Fitters lower our wind turbine's mast with a portable hydraulic ram. Please design the lug at the mast's foot that takes the ram's lower end.

Datum: the mast axis and the top of the base flange. The lug stands upright on the hinge side, against a 508 mm tube and on the flange, whose edge is 400 mm out. The weld between tube and flange fills the corner. Anchor washers on either side leave 80 mm between them. The ram's 40 mm pin sits 590 mm out and 170 mm up, and its fork straddles the lug.

The ram first pulls upward with 81 kN. Halfway down it pushes with 166 kN, leaning 20° outward from the lug; at the end it leans 44°. Nothing may reach beyond 750 mm from the axis. Rain and frost for 20 years; 300 pieces a year.

The pin sits 190 mm beyond the flange, so this lug is a short, heavily loaded cantilever. I make it one 40 mm plate of S355, plasma cut, welded to both tube and flange, and galvanised with them. The eye is bored after welding, so weld distortion doesn't shift it. Its bore is 41 mm: about 0.1 mm of zinc all round would narrow a 40 mm bore, the same as the pin, to 39.8 mm, and the pin wouldn't go in. At 41 mm, 0.8 mm of play is left after galvanising.

At 40 mm thick it leaves 20 mm to the anchor washers on each side: room for 10 mm fillets and 10 mm to spare. The pin bears with 166,000 / (40 × 40) = 104 MPa.

The plate is 290 mm high at the tube and tapers to a 90 mm round eye, since bending falls toward the pin. Halfway down, the push has a vertical part of 156 kN. At 110 mm from the pin the plate is 190 mm deep, so bending gives 156,000 × 110 / (40 × 190² / 6) = 71 MPa.

A 15 mm snipe at the inner corner clears the tube's weld. The lug ends 635 mm from the axis.

The part in FreeCAD (millimetres):

```python
"""Ram lug. The origin is on the mast axis, at the top of the base flange: x points outward, y up, and z across the plate from its middle."""

import math

import FreeCAD as App
import Part
from FreeCAD import Vector

BASE_D = 800
FOOT_D = 508
RAM_LUG_EYE = 45
RAM_LUG_BORE = 41  # for the ram's 40 mm pin: zinc takes 0.2 mm of the play
BASE_GUSSET = (140, 290, 72, 20, 15, 12)
RAM_EYE = (590, 170)
RAM_LUG_T = 40
PLATE_BREAK = 0.5


def lug(eye, radius, corners, thickness, edge_break=0):
    """A plate through its corners, anticlockwise, whose two flanks run on round the eye."""
    z = -thickness / 2
    centre = Vector(eye[0], eye[1], z)
    points = [Vector(x, y, z) for x, y in corners]

    def rim(angle):
        return centre + Vector(radius * math.cos(angle), radius * math.sin(angle), 0)

    def tangent_angle(point, side):
        to_point = point - centre
        return math.atan2(to_point.y, to_point.x) + side * math.acos(radius / to_point.Length)

    out, back = tangent_angle(points[-1], 1), tangent_angle(points[0], -1)
    flanks = Part.makePolygon([rim(back)] + points + [rim(out)])
    nose = Part.Arc(rim(out), rim((out + back) / 2), rim(back)).toShape()
    plate = Part.Face(Part.Wire(flanks.Edges + [nose])).extrude(Vector(0, 0, thickness))

    bore = Part.makeCylinder(RAM_LUG_BORE / 2, thickness + 2, centre - Vector(0, 0, 1))
    plate = plate.cut(bore)
    if edge_break:
        rims = [e for e in plate.Edges if abs(abs(e.CenterOfMass.z) - thickness / 2) < 0.01]
        plate = plate.makeChamfer(edge_break, rims)
    return plate


heel, (_, height, _, _, snipe, _) = FOOT_D / 2, BASE_GUSSET

result = lug(RAM_EYE, RAM_LUG_EYE, [(heel + 40, height), (heel, height), (heel, snipe), (heel + snipe, 0), (BASE_D / 2 - 12, 0)], RAM_LUG_T, PLATE_BREAK)
Part.show(result)
```
